Pilots fix an action camera on top of a quadcopter's nose, above the flight camera. This piece bridges the two side plates there and carries it. The datum is the frame's centre, nose toward -x, in mm.

- The side plates are 4.6 thick, with M3 threads at (-60.3, ±12.3) and (-31.5, ±12.3). Their tops are level round the threads, but dip by up to 2.7 between x = -57.5 and -34.3.
- Another plate starts at x = -27.5, one level lower.
- The action camera weighs 160 g and presses with 15 N at full thrust.
- Air should pass through to the flight camera beneath.
- It is exposed to impacts when the aircraft lands inverted.
- 1,500 are needed each year.

A flat bridge with four holes is enough, so it is routed from 3 mm phenolic laminate without any form tool. Across the 24.6 mm between screw lines, 15 N gives 15 x 24.6 / 4 = 92 N mm. Along its weakest line, through two openings, about 20 mm of length is left, so the stress there is at most 92 / (20 x 9 / 6) = 3 MPa. The side plates bear only near the screws, so the piece also bends lengthwise, over 28.8 mm: 15 x 28.8 / 4 = 108 N mm. At mid-length two slanted slots leave about 17 mm of width, which gives the highest stress, 108 / (17 x 9 / 6) = 4.2 MPa. Flight load leaves a large reserve; inverted landings are to be tested.

That reserve pays for the openings. Four slots, 6.5 x 2.2, lie near the centreline and six slanted ones, 5.4 x 2.4, nearer the sides. They let air through and take out weight.

The outline is about 31 mm wide at the screws, to keep material outside the 3.2 mm holes, and draws in to about 27 mm between them. It ends at x = -27.8.

CAD program (build123d, mm):

```python
"""Camera roof."""

from build123d import *

PLATE_T = 3
M3_CLEAR = 3.2
CAMERA_W = 20  # between the side plates
CHEEK_T = 4.6
CHEEK_Y = (CAMERA_W + CHEEK_T) / 2
ROOF_SCREWS_X = (-60.3, -31.5)
ROOF_OUTLINE = [(-61, 7.5, 2), (-63.8, 9.8, 2), (-63.8, 15.4, 3), (-58.5, 15.4, 3), (-56, 13.4, 3), (-36, 13.4, 3),
                (-33.5, 15.4, 3), (-27.8, 15.4, 3)]
GILLS_X, GILL_Y, GILL, GILL_ANGLE = (-53.5, -46, -38.5), 9.2, (5.4, 2.4), 65
ROOF_SLOTS_X, ROOF_SLOT_Y, ROOF_SLOT = (-54.3, -38.3), 3.7, (6.5, 2.2)


def mirrored(corners):
    return [(x, -y, *r) for x, y, *r in reversed(corners)]


def whole(half):
    return half + [c for c in mirrored(half) if c[1] != 0]


def pair(x, y):
    return [(x, y), (x, -y)]


def profile(corners, radius=0):
    """A face with rounded corners, facing +Z."""
    if sum(a[0] * b[1] - a[1] * b[0] for a, b in zip(corners, corners[1:] + corners[:1])) < 0:
        corners = corners[::-1]
    with BuildSketch(mode=Mode.PRIVATE) as sketch:
        with BuildLine():
            FilletPolyline([c[:2] for c in corners], radius=[c[2] if len(c) > 2 else radius for c in corners], close=True)
        make_face()
    return sketch.sketch


ROOF_SCREWS = [p for x in ROOF_SCREWS_X for p in pair(x, CHEEK_Y)]

with BuildPart() as roof:
    with BuildSketch():
        add(profile(whole(ROOF_OUTLINE)))
        for side in (1, -1):
            with Locations([(x, side * GILL_Y) for x in GILLS_X]):
                SlotOverall(*GILL, rotation=side * GILL_ANGLE, mode=Mode.SUBTRACT)
            with Locations([(x, side * ROOF_SLOT_Y) for x in ROOF_SLOTS_X]):
                SlotOverall(*ROOF_SLOT, mode=Mode.SUBTRACT)
    extrude(amount=PLATE_T)
    with Locations(ROOF_SCREWS):
        Hole(M3_CLEAR / 2)

result = roof.part
```
